Children will lift this toy dog by its ears, so the left one must be soft and still stay on under a 90 N pull held for 10 s.

The head is two shells that close along x, and the ear is laid in between them before they are screwed together. Datum: the point where their seam meets the skin, x rearward, z outward; the skin there faces sideways and 26° up. The shells leave an opening from x=−1.8 to 4.2, 5.2 mm wide along the seam's run. Inside, both have flat seats 2.5 mm below the skin, 10.2 mm wide. The front shell's seat runs on forward of the opening, and there are at least 3 mm of free depth beneath.

The ear hangs down beside the cheek, about 33 mm long, as a drop ear does. No hard edges or points. 200,000 a year.

The seam can trap a shape that could never be pushed through a hole, so the ear ends in a T-shaped tab. Ear and tab are one moulding in TPE of 90 Shore A: soft to the hand, but stiff enough for the tab to hold.

The tab's neck fills the opening, 6 × 5.2 mm. At 90 N it carries 90 ÷ 31.2 = 2.9 MPa. Its head is 9.2 mm wide and 3 mm thick, so it bears on the seats by 2 mm on each side. A toe also reaches 1.5 mm forward under the front shell. Whether the head folds and slips out under the pull must be tried on samples.

Outside, a shoulder 7.2 mm wide seats on the skin and laps the opening by 1 mm on each side. The blade is about 17 mm across at its widest, slightly cupped, and thins towards a blunt, rounded tip.

The model, in FreeCAD:

```python
"""Left ear, drawn in place on the head: x rearward, y to the dog's right, z up the seam, origin in the neck joint.

The brief's datum on the skin lies at (0, -20.8, 36.6) here; its z, out of the head, points to the left and 26 degrees up.
"""

from math import comb, cos, pi, radians, sin, sqrt, tan
import FreeCAD as App
import Part
from FreeCAD import Vector

WALL = 1.6
PIN_DRAFT = 0.7
GAP = 0.1  # round a piece that is let into another
REACH = 40  # a cut or a rib that runs right through
HEAD_SEAM = (0, 0.9, 0, 48.4, 24.7, -0.23, 0.1, 0)
SKULL = (HEAD_SEAM,
         (10.4, 3.6, 10.4, 48.25, 23.3, -0.2, 0.05, 0),
         (16.2, 5.2, 16.2, 43.8, 22.5, -0.16, 0.03, 0),
         (22.1, 16.0, 22.1, 31.6, 13.0, -0.09, 0.01, 0),
         (22.2, 23.1, 22.2, 25.1, 1.1, 0, 0, 0))
CHEST_FROM = -15.0
CHEST_R = 14.0
GIRTH = (-23.7, 0, 25.7, 0, 14.4, 0, 0.17, 1)
EAR = ((4.2, 15.7, 43.6, 12.4, 2.0, -17), (2.8, 23.8, 39.0, 8.8, 2.4, -13), (-1.0, 25.8, 33.0, 11.2, 2.6, -10),
       (5.4, 27.5, 26.0, 6.6, 2.4, -8), (2.9, 29.6, 20.6, 3.6, 2.1, -6), (-2.7, 30.6, 14.2, 3.1, 1.6, -2))
EAR_BLUNT, EAR_CUP_R = (4, 12), 40  # how blunt root and tip are; the radius it is cupped to
STALK_SECTIONS = 24
TURNS = [radians(turn) for turn in range(0, 360, 15)]  # the points round a section
EAR_TURN = 62  # place round the seam
EAR_TAB_X, EAR_TAB_WIDE, EAR_TAB_DEEP, EAR_TAB_R = (-1.8, 4.2), 5.2, 2.6, 0.6  # neck of the T-shaped tab that is trapped in the seam
EAR_HEAD_WIDE, EAR_HEAD, EAR_TOE, EAR_SHOULDER = 9.2, 3.0, 1.5, 7.2  # its head, which also reaches forward under the shell
X = Vector(1, 0, 0)
Z = Vector(0, 0, 1)


def blend(rows, t):
    """The row at t, from 0 to 1, along a set of control rows."""
    n = len(rows) - 1
    return [sum(comb(n, k) * t**k * (1 - t) ** (n - k) * size for k, size in enumerate(column)) for column in zip(*rows)]


def chest(x):
    """How far the body's seam has risen at x."""
    return CHEST_R - sqrt(CHEST_R**2 - max(CHEST_FROM - x, 0) ** 2)


def egg_point(row, turn):
    x0, z0, x1, z1, half, egg, full, _ = row
    swell = 1 + full * sin(2 * turn) ** 2
    along = (1 + swell * cos(turn)) / 2
    return Vector(x0 + (x1 - x0) * along, half * sin(turn) * (1 + egg * cos(turn)) * swell, z0 + (z1 - z0) * along)


def skin_point(rows, t, turn):
    row = blend(rows, t)
    return egg_point(row, turn) + Z * (row[-1] * chest(egg_point(GIRTH, turn).x))


def skin_normal(rows, t, turn, step=1e-3):
    """The way that points out of the skin."""
    def across(t, turn):
        return (skin_point(rows, t + step, turn) - skin_point(rows, t, turn)).cross(skin_point(rows, t, turn + step) - skin_point(rows, t, turn - step))

    return across(t, turn).normalize() * (1 if across(0, pi / 2).y > 0 else -1)


def spline(points, start, end):
    """A cubic spline through points at parameters 0, 1, 2..., with the derivatives start and end at its ends."""
    n = len(points) - 1
    shares, slopes = [0.0], [start]
    for k in range(1, n):
        shares.append(1 / (4 - shares[-1]))
        slopes.append(((points[k + 1] - points[k - 1]) * 3 - slopes[-1]) * shares[-1])
    slopes.append(end)
    for k in range(n - 1, 0, -1):
        slopes[k] = slopes[k] - slopes[k + 1] * shares[k]
    after = [point + slope * (1 / 3) for point, slope in zip(points, slopes)]
    before = [point - slope * (1 / 3) for point, slope in zip(points, slopes)]
    poles = [points[0], after[0]] + [before[k + 1] * 2 - after[k] for k in range(n - 1)] + [before[n], points[n]]
    curve = Part.BSplineCurve()
    curve.buildFromPolesMultsKnots(poles, [4] + [1] * (n - 1) + [4], [float(k) for k in range(n + 1)], False, 3)
    return curve.toShape()


def loop(points):
    """A smooth closed line through the points of a section, in two halves."""
    half = len(points) // 2
    ways = [((points[k + 1] - points[k - 1]) * 8 - (points[k + 2] - points[k - 2])) * (1 / 12) for k in (0, half)]
    return Part.Wire([spline(points[:half + 1], ways[0], ways[1]),
                      spline(points[half:] + points[:1], ways[1], ways[0])])


def stalk_frame(rows, t, across):
    """Middle, width direction and thickness direction of an ear or a tail at t."""
    *middle, _, _, twist = blend(rows, t)
    middle = Vector(*middle)
    ahead = (Vector(*blend(rows, t + 1e-3)[:3]) - middle).normalize()
    wide = App.Rotation(Z, twist).multVec(across)
    wide = (wide - ahead * wide.dot(ahead)).normalize()
    return middle, wide, wide.cross(ahead)


def stalk(rows, stations, across, cup=0.0):
    """A loft of ovals along a spine. stations: (t, how far the oval is open there)."""
    rings = []
    for t, size in stations:
        middle, wide, thick = stalk_frame(rows, t, across)
        a, b = (half * size for half in blend(rows, t)[3:5])
        rings.append(loop([middle + wide * (a * cos(turn)) + thick * (b * sin(turn) - cup * (a * cos(turn)) ** 2 / 2) for turn in TURNS]))
    return Part.makeLoft(rings, True, False, False, 8)


def ear_root(side):
    """Where an ear's tab passes the seam; z points out of the head."""
    turn = side * radians(EAR_TURN)
    normal = skin_normal(SKULL, 0, turn)
    out = Vector(0, normal.y, normal.z).normalize()
    return App.Placement(skin_point(SKULL, 0, turn), App.Rotation(X, out.cross(X), out, "ZXY"))


def tee(x, inset=0.0):
    """Outline of the T across the tab at x, drawn in by inset."""
    neck, head, r = EAR_TAB_WIDE / 2, EAR_HEAD_WIDE / 2, EAR_TAB_R
    arcs = [[Vector(x, y + size * cos(radians(turn)), z + size * sin(radians(turn))) for turn in turns]
            for y, z, size, turns in ((neck + r, -EAR_TAB_DEEP + r, r + inset, (180, 225, 270)),
                                      (head - r, -EAR_TAB_DEEP - r, r - inset, (90, 45, 0)),
                                      (head - r, -EAR_TAB_DEEP - EAR_HEAD + r, r - inset, (0, -45, -90)))]
    arcs += [[Vector(p.x, -p.y, p.z) for p in reversed(arc)] for arc in reversed(arcs)]
    top = [Vector(x, inset - neck, WALL - inset), Vector(x, neck - inset, WALL - inset)]
    edges = [Part.LineSegment(*top).toShape(), Part.LineSegment(top[1], arcs[0][0]).toShape()]
    for arc, after in zip(arcs, arcs[1:] + [top]):
        edges += [Part.Arc(*arc).toShape(), Part.LineSegment(arc[-1], after[0]).toShape()]
    return Part.Wire(edges)


def ear_tab(side, toe=0.0, draft=0.0):
    """An ear's T-shaped tab, or its slot."""
    long = EAR_TAB_X[1] - EAR_TAB_X[0]
    tab = Part.makeLoft([tee(EAR_TAB_X[1]), tee(EAR_TAB_X[0] - toe, (long + toe) * tan(radians(draft)))], True, True)
    tab = tab.cut(Part.makeBox(REACH, REACH, REACH, Vector(EAR_TAB_X[0] - REACH, -REACH / 2, -EAR_TAB_DEEP - GAP)))
    return tab.transformed(ear_root(side).toMatrix())


def make_right_ear():
    ts = [(1 - cos(radians(4 + 172 * k / STALK_SECTIONS))) / 2 for k in range(STALK_SECTIONS + 1)]
    stations = [(t, sqrt((1 - (1 - t) ** EAR_BLUNT[0]) * (1 - t ** EAR_BLUNT[1]))) for t in ts]
    ear = stalk(EAR, stations, X, 1 / EAR_CUP_R)
    ear = ear.fuse(ear_tab(1, EAR_TOE, PIN_DRAFT)).removeSplitter()
    shoulder = Part.makeBox(EAR_TAB_X[1] - EAR_TAB_X[0], EAR_SHOULDER, WALL + 0.5,
                            Vector(EAR_TAB_X[0], -EAR_SHOULDER / 2, -2 * GAP))  # shoulder that seats on the head
    return ear.fuse(shoulder.transformed(ear_root(1).toMatrix())).removeSplitter()


result = make_right_ear().mirror(Vector(0, 0, 0), Vector(0, 1, 0))
Part.show(result)
```
